- Carries a small brushless motor inside a plastic pod that softens if it gets hot.
- Datum: the motor's mounting face, on the shaft's axis; aft is positive, toward the propeller.
- Motor: base 25.6 mm across, with four M3 threads 3.5 mm deep, one pair 16 mm and the other 19 mm apart, at right angles. Screws 6 mm long on 0.5 mm washers. The shaft passes through, with a circlip 5.2 mm across.
- Pod: a groove from 0 to 2 mm aft holds a rim of 29.6 mm diameter. It is interrupted by gaps 14 mm wide above, below and at both sides.
- Two pairs of bosses, 2.5 mm apart, stand 7.8 mm aft, 9.3 mm above and below the axis, each with a 2.2 mm screw across.
- Torque up to 0.13 N m, thrust 7.5 N.
- Cooling air must pass from front to rear.
- 20,000 a year.

Heat decides the material: glass-filled PA6 stays stiff where the pod would soften, and it keeps the metal base away from it.

The plate is a disc 29.6 mm across and 2 mm thick, with four scallops cut to 9 mm from the axis. What remains is a cross whose arms lie in the groove at 45°, while air passes through the scallops and the groove's gaps. The motor's holes sit in the arms, where there is material round them. With 2 mm of plate and a 0.5 mm washer, the 6 mm screws fill the 3.5 mm threads and go no further. A 7 mm bore clears the circlip.

Two lugs reach aft to the bosses, 2.5 mm thick at their holes. Clamped there, they stop the plate from turning: 130 / (2 × 9.3) = 7 N on each. They have slight draft toward their ends. A slide in the mould forms their holes, which lie across the pull.

The part in CadQuery (millimetres):

```python
"""Motor plate. A cross of four arms that lie in the pod's groove, with two lugs that its screws clamp."""

import math
import cadquery as cq

MOUNT_SCREW_Y = 470.8
MOUNT_SCREW_R = 9.3
PLATE_Y, PLATE_T, PLATE_D, PLATE_BORE = 463, 2, 29.6, 7
LUG_T, LUG_R, LUG_HOLE_D, LUG_DRAFT, LUG_ROOT = 2.5, 2.5, 2.4, 0.6, (4.2, 12.7)  # last: radii between which a lug's root runs; it joins the plate as far as the scallop's floor, and juts into the scallop beyond
PLATE_HOLE_D = 3.2
SCALLOP_R = 10
SCALLOP_FLOOR = 9
MOTOR_HOLES = [(8, 0), (-8, 0), (0, 9.5), (0, -9.5)]  # M3 at 16 and 19
MOTOR_HOLE_TURN = 45


def turned(points, degrees):
    c, s = math.cos(math.radians(degrees)), math.sin(math.radians(degrees))
    return [(x * c - y * s, x * s + y * c) for x, y in points]


PLATE_HOLES = turned(MOTOR_HOLES, MOTOR_HOLE_TURN)
LUG_EYE = MOUNT_SCREW_Y - PLATE_Y

inner, outer = LUG_ROOT
taper = LUG_EYE * math.tan(math.radians(LUG_DRAFT))
wedge = (
    cq.Workplane("XZ")
    .polyline([
        (-LUG_T / 2 - taper, 0),
        (LUG_T / 2 + taper, 0),
        (LUG_T / 2 - taper, 2 * LUG_EYE),
        (-LUG_T / 2 + taper, 2 * LUG_EYE),
    ])
    .close()
    .extrude(PLATE_D / 2, both=True)
)
lug = (
    cq.Workplane("YZ")
    .moveTo(inner, 0)
    .lineTo(outer, 0)
    .lineTo(outer, PLATE_T)
    .lineTo(MOUNT_SCREW_R + LUG_R, LUG_EYE)
    .threePointArc((MOUNT_SCREW_R, LUG_EYE + LUG_R), (MOUNT_SCREW_R - LUG_R, LUG_EYE))
    .lineTo(inner, PLATE_T)
    .close()
    .moveTo(MOUNT_SCREW_R, LUG_EYE)
    .circle(LUG_HOLE_D / 2)
    .extrude(LUG_T, both=True)
    .intersect(wedge)
)
plate = (
    cq.Workplane("XY")
    .circle(PLATE_D / 2)
    .circle(PLATE_BORE / 2)
    .pushPoints(PLATE_HOLES)
    .circle(PLATE_HOLE_D / 2)
    .extrude(PLATE_T)
    .cut(
        cq.Workplane("XY")
        .polarArray(SCALLOP_FLOOR + SCALLOP_R, 0, 360, 4)
        .circle(SCALLOP_R)
        .extrude(PLATE_T)
    )
    .union(lug)
    .union(lug.mirror("XZ"))
)

result = plate
```
